This piece carries a rover's camera mast in a ball bearing and takes torque from the pan servo below. Heights count from the bearing's lower face. The bearing is 45 × 58 × 7 mm, up to 0.12 mm narrower, with small internal clearance; its inner ring ends at 49.5 mm diameter. A fixed ring, 55 mm bore, lies above it from 7 to 8.9 mm. A disc with a 24.3 mm bore clamps the inner ring from below, by M3 screws on a 33 mm circle. The servo's horn, 20 mm across and 2.5 mm thick, faces up at −8.2 mm, with M3 threads on a 14 mm circle for 16 mm screws from above; it must run true with the bearing. On top sits the mast's foot, with a 20.9 × 1.2 mm pilot and M3 screws on a 29 mm circle. The mast can be rocked with 6 N m, in dusty air. Build 20 a year.

The horn has to run true with the bearing, so its 20.04 mm pilot and the 45.01 mm bearing spigot are turned in one chucking, from 6061-T6. The 0.01 mm press takes up some of the bearing's clearance.

The spigot starts 0.2 mm above the bearing's lower face. That is more than the ring's 0.12 mm width tolerance, so the disc always clamps the ring and not the spigot. The upper shoulder is 48.5 mm across and stays on the inner ring. Above it, a 53.5 mm plate covers the bearing's seal and turns 0.75 mm inside the fixed ring.

A 24 mm boss reaches down round the horn. The top recess, 21 mm wide and 3.8 mm deep, hides the horn screws under the mast's foot. Its floor is 13.5 mm above the horn, so 16 mm screws use the horn's full 2.5 mm. The two outer bolt circles are turned 45° to each other to keep their threads apart.

The part in CadQuery (millimetres):

```python
"""Turntable. The bearing's lower face lies on z = 0. The horn's pilot runs true with the bearing spigot."""

import math
import cadquery as cq

SHEET = 1.9
M3_CLEAR = 3.4
BEARING_PRESS = 0.01  # on the spigot's diameter, k5
DECK_Z = 64  # underside of the lower deck
DECK_TOP = DECK_Z + SHEET
POST_L = 75
UPPER_Z = DECK_TOP + POST_L
UPPER_TOP = UPPER_Z + SHEET
SERVO_EAR_T = 2.5
HORN_D = 20
HORN_TOP = 17.6
HORN_PCD = 14
HORN_ACCESS = 6.4
PAN_BEARING = (45, 58, 7)  # 6809
PAN_LIFT = 20
PAN_PLATE_Z = UPPER_TOP + POST_L
PAN_SERVO_Z = PAN_PLATE_Z - SERVO_EAR_T
PAN_FLOAT = 0.5  # the pan horn has no centre screw and slides on its spline, so the mast's weight stays off the servo
PAN_NIP = 0.2  # the spigot ends short of the bearing's lower face by more than the bearing's width (-0.12) and its own length (0.05) stray
PAN_BEARING_Z = PAN_PLATE_Z + SHEET + PAN_LIFT + SHEET
INNER_LAND_D = 48.5
TABLE_D, TABLE_H, TABLE_LIP, TABLE_RECESS_D, TABLE_RECESS = 53.5, 9.1, 1.6, 21, 3.8
TABLE_BOSS_D, HORN_PILOT, DISC_PCD = 24, (HORN_D + 0.04, 1.5), 33
TABLE_DROP = PAN_BEARING_Z - (PAN_SERVO_Z + HORN_TOP + PAN_FLOAT)
FOOT_PCD = 29


def circle_of(diameter, start=45):
    """Four places on a bolt circle."""
    return [(diameter / 2 * math.cos(math.radians(start + 90 * k)), diameter / 2 * math.sin(math.radians(start + 90 * k))) for k in range(4)]


def turned(profile):
    """A solid of revolution about z through (radius, z) corners."""
    return cq.Workplane("XZ").polyline(profile).close().revolve(360, (0, 0, 0), (0, 1, 0))


def turntable_outside():
    """From the boss's end up: boss, bearing spigot, shoulder and top plate."""
    end, boss, spigot, width, land = -TABLE_DROP - HORN_PILOT[1], TABLE_BOSS_D / 2, (PAN_BEARING[0] + BEARING_PRESS) / 2, PAN_BEARING[2], INNER_LAND_D / 2
    return [(boss - 0.4, end), (boss, end + 0.4), (boss, PAN_NIP), (spigot - 0.4, PAN_NIP), (spigot, PAN_NIP + 0.4), (spigot, width), (land, width), (land, TABLE_H - TABLE_LIP), (TABLE_D / 2, TABLE_H - TABLE_LIP)]


end, pilot, recess = -TABLE_DROP - HORN_PILOT[1], HORN_PILOT[0] / 2, TABLE_RECESS_D / 2
table = (
    turned([(HORN_ACCESS / 2, -TABLE_DROP), (pilot, -TABLE_DROP), (pilot, end + 0.4), (pilot + 0.4, end), *turntable_outside(),
            (TABLE_D / 2, TABLE_H - 0.4), (TABLE_D / 2 - 0.4, TABLE_H), (recess + 0.3, TABLE_H), (recess, TABLE_H - 0.3), (recess, TABLE_H - TABLE_RECESS), (HORN_ACCESS / 2, TABLE_H - TABLE_RECESS)])
    .copyWorkplane(cq.Workplane("XY", origin=(0, 0, TABLE_H)))
    .pushPoints(circle_of(HORN_PCD))
    .hole(M3_CLEAR)
    .pushPoints(circle_of(FOOT_PCD) + circle_of(DISC_PCD, 0))
    .hole(3)  # M3
)

result = table
```
